- Holds one castor beside the hook unit of a cart tug. 120 needed a year.
- Datum: floor for height, the hook unit's middle for sideways distance.
- It mounts on an upright steel skirt whose outer face is at 82 mm. The skirt has two 6.6 mm holes at height 159, 22 mm apart.
- The castor has an M10 stem, with its axis at 106 mm and its seat at height 96, facing down. Its lock nut, 16 mm over flats, goes on from above.
- The castor swivels all round, its wheel 20 mm off the stem's axis, and nothing may hang into its way.
- Load: 320 N in service with a weight on the hook; up to the castor's rated 700 N in a jolt.
- Indoor floors, dry.

The castor's seat lies 63 mm below the bolts and 24 mm outside the skirt, so the bracket is an angle with a tall upright and a short foot. I bend it from 5 mm S355MC, 40 mm wide.

The foot's underside is at height 96 and runs out to 121 mm, 15 mm past the stem, which has an 11 mm hole. The inside bend radius of 5 mm still leaves room for the nut.

The wheel's push turns the upright's top edge against the skirt, and the bolts hold it back. At 700 N, the wheel trailing behind, the lever to the upright's middle is 21.5 mm, which makes 15 N m. Two 6.6 mm holes leave 26.8 mm of width, or 112 mm³, so the stress is 135 MPa, against 355 MPa yield. With the wheel turned outward it is 119 MPa in service and 260 MPa in such a jolt, or 73% of yield. That jolt sets the steel: it is 11% too much for S235, which yields at 235 MPa. S355MC takes the same bend in the same 5 mm.

The upright ends 11 mm above the bolts. Zinc plating follows.

The model, in CadQuery:

```python
"""Caster bracket, bent from S355MC to EN 10149-2."""

import cadquery as cq

BASE_HALF = 82
APRON_BOLT_Z = 159
TRAILER_U = 106
TRAILER_Z = 96
BRACKET_T, TRAILER_BRACKET_W, TRAILER_BOLT_PITCH = 5, 40, 22
CLEAR = {3: 3.4, 4: 4.5, 5: 5.5, 6: 6.6, 8: 9, 10: 11}

t = BRACKET_T
top = APRON_BOLT_Z + 11
end = TRAILER_U + 15

bracket = (
    cq.Workplane("XZ")
    .polyline([
        (BASE_HALF, TRAILER_Z),
        (end, TRAILER_Z),
        (end, TRAILER_Z + t),
        (BASE_HALF + t, TRAILER_Z + t),
        (BASE_HALF + t, top),
        (BASE_HALF, top),
    ])
    .close()
    .extrude(TRAILER_BRACKET_W / 2, both=True)
)

# the bend: inside radius t, outside radius 2 t
bracket = bracket.edges(cq.selectors.NearestToPointSelector((BASE_HALF + t, 0, TRAILER_Z + t))).fillet(t)
bracket = bracket.edges(cq.selectors.NearestToPointSelector((BASE_HALF, 0, TRAILER_Z))).fillet(2 * t)

bracket = (
    bracket
    .faces("<Z").workplane(origin=(TRAILER_U, 0, TRAILER_Z))
    .hole(CLEAR[10])
    .faces("<X").workplane(origin=(BASE_HALF, 0, APRON_BOLT_Z))
    .rarray(TRAILER_BOLT_PITCH, 1, 2, 1)
    .hole(CLEAR[6])
)

result = bracket
```
